Where a sliding carriage reaches the end of its two guide rods, it needs something flat to run against. The piece in question is threaded on the rods at that place, two in a row at each end of a toy gantry's bridge.

- Rods: 4.8 mm cross axles, made 4.7 mm across for running clearance, with arms 1.8 mm wide; parallel, 16 mm apart. They must not turn or shift easily in the piece.
- Two pieces together fill 8 mm along the rods, between the carriage's stop and a solid block behind.
- The carriage, with about 0.17 kg, arrives at up to 260 mm/s, and its motor then pushes with up to 10.6 N until the controller notices.
- This happens at every start, as the machine finds its zero.
- 20,000 a year.

Half a layer is the size to aim for: 3.8 mm thick, so that two pieces fit in 8 mm with 0.2 mm of play each. The shape is a bar of 23.4 x 7.4 mm with a cross socket at each end, 16 mm apart, and a plain pin hole between them that is free in this place.

ABS, injection moulded, suits the push fit: the sockets are 0.04 mm tighter than the axle's arms. They grip over the middle 2.8 mm and are drafted from there to both faces.

The blow is small. The carriage brings 0.5 x 0.17 x 0.26² = 0.006 J. The motor's rotor, of about 6 g and 10 mm diameter, brings more, as it turns 48 times as fast as the chain's wheel of 10.4 mm radius: 260 / 10.4 x 48 = 1,200 rad/s, and 0.5 x (0.5 x 0.006 x 0.005²) x 1,200² = 0.054 J. If the two bars alone took all 0.06 J, over the 70 mm² where the carriage touches, their stress would be √(2 x 2,300 x 60 / (70 x 7.6)) = 23 N/mm²; ABS yields at about 40. The block behind takes the 10.6 N, so the bar is squeezed and hardly bent. Holding both rods in one piece also fixes their distance just where the carriage stops, so that it does not jam there.

The part in CadQuery (millimetres):

```python
"""Socket beam."""

import math
import cadquery as cq

PITCH, HALF = 8.0, 4.0
CLUTCH = 0.04  # interference of studs, friction pins and cross sockets: 0.8 % of strain, from moulds held to 0.01
HOLE_D = 4.9
BEAM_W = 7.4
THIN_T = 3.8
AXLE_D, AXLE_ARM = 4.7, 1.8  # the 4.8 cross axle, less its running clearance
DRAFT = 0.7
GRIP_HALF = 1.4
SLOPE = math.tan(math.radians(DRAFT))


def cross(plane, arm, across):
    a, r = arm / 2, across / 2
    b = math.sqrt(r**2 - a**2)
    return (
        plane.moveTo(b, -a)
        .threePointArc((r, 0), (b, a))
        .lineTo(a, a)
        .lineTo(a, b)
        .threePointArc((0, r), (-a, b))
        .lineTo(-a, a)
        .lineTo(-b, a)
        .threePointArc((-r, 0), (-b, -a))
        .lineTo(-a, -a)
        .lineTo(-a, -b)
        .threePointArc((0, -r), (a, -b))
        .lineTo(a, -a)
        .close()
    )


def pin_hole():
    """The room of a pin hole; along z, where the mould's halves core it, it is drafted from its middle."""
    r = HOLE_D / 2
    mouth = r + HALF * SLOPE
    return (
        cq.Workplane("XZ")
        .polyline([(0, -HALF), (mouth, -HALF), (r, 0), (mouth, HALF), (0, HALF)])
        .close()
        .revolve(360, (0, 0, 0), (0, 1, 0))
    )


def cored_socket():
    """A cross socket along z that grips over its middle and is drafted toward both mouths."""
    arm, across = AXLE_ARM - CLUTCH, AXLE_D - CLUTCH
    length = HALF - GRIP_HALF
    growth = 2 * length * SLOPE
    grip = cross(cq.Workplane("XY"), arm, across).extrude(GRIP_HALF, both=True)
    mouth = cross(cq.Workplane("XY", origin=(0, 0, GRIP_HALF)), arm, across).workplane(offset=length)
    mouth = cross(mouth, arm + growth, across + growth).loft()
    return grip.union(mouth).union(mouth.mirror("XY"))


part = (
    cq.Workplane("XY")
    .center(PITCH, 0)
    .slot2D(2 * PITCH + BEAM_W, BEAM_W)
    .extrude(THIN_T / 2, both=True, taper=DRAFT)
)
socket = cored_socket()

result = (
    part.cut(socket)
    .cut(pin_hole().translate((PITCH, 0, 0)))
    .cut(socket.translate((2 * PITCH, 0, 0)))
)
```
